- Right wheel of a floor toy: driven forward, held still when the axle reverses, so that the toy turns about it.
- Datum: its inner side, 0.25 mm off the gearbox; z outward.
- Axle: 3 mm steel; it steps down at z = 3.85.
- Pawl: fixed on the axle's tip from z = 3.85 to 7.15, with two opposite spring arms reaching 6.0 mm radius when free.
- Backstop: a sprung finger on the gearbox, over z = 0 to 1.6, its tip at 7.1 mm radius.
- Tyre: soft, 5 mm wide, 17 mm outside, 13.7 mm inside, with six grooves on three parallel lines 3.6 mm apart, 1.2 mm wide, out to 7.5 mm radius.
- Sole's window: z = −0.7 to 8.4.
- Torque: 40 mN m at most.
- 200,000 a year, greased.

Two one-way actions have to fit in a wheel 7.7 mm wide, so each gets its own saw teeth in one nylon moulding.

- Inside the rim, six teeth 0.5 mm deep face the pawl. Six is an even number, so both arms push together: 40 mN m at 5.7 mm is 3.5 N on each.
- Round the inner flange, twelve teeth 0.6 mm deep meet the backstop. At most the wheel rolls back 30°, about 4.5 mm on the floor, before it holds.
- The bore has 0.07 mm play on the radius. The hub ends 0.15 mm short of the axle's step, so the pawl keeps the wheel on without clamping it.
- The tyre sits between flange and bead on six keys. They lie parallel, so the mould's two slides can draw.
- A 1.4 mm web joins hub and rim.

The model, in build123d:

```python
"""Ratchet wheel. Loose on the axle. The pawl drives the teeth in its rim forward; the backstop holds those on its flange when the axle runs backward."""

import math
from build123d import *

FINE_DRAFT = 0.6  # degrees, on the hub; the bore is straight
THIN = 1.4  # the web
PLAY = 0.15  # between the hub's end and the axle's step
PRESS = 0.06  # half of it comes off the radius of the bore's lead-in; the bore itself is loose
LEAD_IN = 0.3  # chamfer at the mouth of a bore
PIN_D = 2
RUN = 0.07
BOX_IN = 12.6
BOX_T = 1.5
BOX_OUT = BOX_IN + BOX_T
HUB_X = BOX_OUT + 0.25
SHAFT_D = 3
SHAFT_STEP = 18.2
WHEEL_R = 8.5
WHEEL_W = 7.7
TYRE_T = 1.5
TYRE_W = 5
TYRE_KEY_W, TYRE_KEY_H, TYRE_KEY_PITCH = 1.2, 0.5, 3.6  # six keys on the rim lie in grooves of the tyre
WHEEL_FLANGE, WHEEL_FLANGE_R, WHEEL_BEAD = (0.3, 2), 7.7, 0.25  # the tyre lies between flange and bead
RATCHET_TEETH = 6
RATCHET_R = 5.9
RATCHET_DEEP = 0.5
BACKSTOP_TEETH = 12
BACKSTOP_DEEP = 0.6
STANDING = (Align.CENTER, Align.CENTER, Align.MIN)


def sin(angle):
    return math.sin(math.radians(angle))


def cos(angle):
    return math.cos(math.radians(angle))


def tan(angle):
    return math.tan(math.radians(angle))


def polar(radius, angle, about=(0, 0)):
    return about[0] + radius * cos(angle), about[1] + radius * sin(angle)


def outline(corners, plane=Plane.XY, grow=0.0):
    """A closed wire through corners (x, y) or (x, y, radius), pushed outward by grow."""
    points = [Vector(*c[:2]) for c in corners]
    sense = math.copysign(1, sum(a.cross(b).Z for a, b in zip(points, points[1:] + points[:1])))
    stops = []
    for k, p in enumerate(points):
        come, go = (p - points[k - 1]).normalized(), (points[(k + 1) % len(points)] - p).normalized()
        turn = math.atan2(come.cross(go).Z, come.dot(go))
        p += (come + go).normalized().cross(Vector(0, 0, sense)) * (grow / math.cos(turn / 2))
        if len(corners[k]) > 2:
            radius = max(corners[k][2] + grow * math.copysign(1, turn * sense), 0.2)
            back = radius * math.tan(abs(turn) / 2)
            stops.append([p - come * back, p + (go - come).normalized() * (radius / math.cos(turn / 2) - radius), p + go * back])
        else:
            stops.append([p])
    stops = [[plane.from_local_coords(p) for p in stop] for stop in stops]
    edges = []
    for stop, after in zip(stops, stops[1:] + stops[:1]):
        edges += [Edge.make_three_point_arc(*stop)] if len(stop) > 1 else []
        edges.append(Edge.make_line(stop[-1], after[0]))
    return Wire(edges)


def sketch(corners, plane=Plane.XY, grow=0.0):
    return Face(outline(corners, plane, grow))


def taper(plane, first, second, length):
    with BuildPart(plane) as feature:
        if first == second:
            Cylinder(first, length, align=STANDING)
        else:
            Cone(first, second, length, align=STANDING)
    return feature.solid()


def peg(start, end, radius, draft=FINE_DRAFT):
    """A round boss or hole with this radius at its start, narrowing toward its end by the draft."""
    way = Vector(end) - Vector(start)
    return taper(Plane(start, z_dir=way), radius, radius - way.length * tan(draft), way.length)


def turned(corners, plane=Plane.XY):
    """A profile of (radius, height) corners, revolved about the plane's normal."""
    side = Plane(plane.origin, x_dir=plane.x_dir, z_dir=-plane.y_dir)
    with BuildPart() as feature:
        revolve(sketch(corners, side), Axis(plane.origin, plane.z_dir))
    return feature.solid()


def saw(count, start, end, height):
    """A ratchet's outline at a height: over each tooth its radius runs from start to end, and jumps back."""
    pitch, edges = 360 / count, []
    for k in range(count):
        ramp = [(*polar(start + (end - start) * f, (k + f) * pitch), height) for f in (0, 0.5, 1)]
        edges += [Edge.make_three_point_arc(*ramp), Edge.make_line(ramp[2], (*polar(start, (k + 1) * pitch), height))]
    return Face(Wire(edges))


def level(z):
    return Plane.XY.offset(z)


def lead_in(at, way, radius, deep=LEAD_IN):
    """The chamfer at the mouth of a hole that runs from at along way."""
    return taper(Plane(at, z_dir=way), radius + deep, radius - 0.05, deep + 0.05)


def bore(low, high, radius):
    return peg((0, 0, low), (0, 0, high), radius, 0)


def mouth(z, way, radius=PIN_D / 2, deep=LEAD_IN):
    return lead_in((0, 0, z), (0, 0, way), radius - PRESS / 2, deep)


def tyre_keys(low, high):
    """Three bars across the rim, whose ends stand out of the tyre's seat; they lie along X, the way that the mould's slides draw."""
    with BuildPart() as keys:
        with BuildSketch(level(low)):
            with GridLocations(0, TYRE_KEY_PITCH, 1, 3):
                Rectangle(2 * WHEEL_R, TYRE_KEY_W)
            Circle(WHEEL_R - TYRE_T + TYRE_KEY_H, mode=Mode.INTERSECT)
        extrude(amount=high - low)
    return keys.part


def wheel_rim():
    """A wheel without its flange: the thrust collar, and the tyre's seat with its keys and bead."""
    seat, (low, high) = WHEEL_R - TYRE_T, WHEEL_FLANGE
    bead = [(seat + WHEEL_BEAD, high + TYRE_W + 0.2), (seat + WHEEL_BEAD, WHEEL_W - 0.3), (seat - 0.1, WHEEL_W)]
    return turned([(0, 0), (2.9, 0), (3, low), (seat, low), (seat, high + TYRE_W), *bead, (0, WHEEL_W)]) + tyre_keys(high, high + TYRE_W - 0.3)


(low, high), web = WHEEL_FLANGE, WHEEL_FLANGE[0] + THIN
with BuildPart() as wheel:
    add(wheel_rim())
    extrude(saw(BACKSTOP_TEETH, WHEEL_FLANGE_R - BACKSTOP_DEEP, WHEEL_FLANGE_R, low), amount=high - low, dir=(0, 0, 1))
    extrude(saw(RATCHET_TEETH, RATCHET_R, RATCHET_R - RATCHET_DEEP, web), amount=WHEEL_W, dir=(0, 0, 1), mode=Mode.SUBTRACT)
    add(peg((0, 0, web), (0, 0, SHAFT_STEP - HUB_X - PLAY), 2.9))
    add([bore(0, WHEEL_W, SHAFT_D / 2 + RUN), mouth(0, 1, SHAFT_D / 2 + RUN)], mode=Mode.SUBTRACT)

result = wheel.part
```
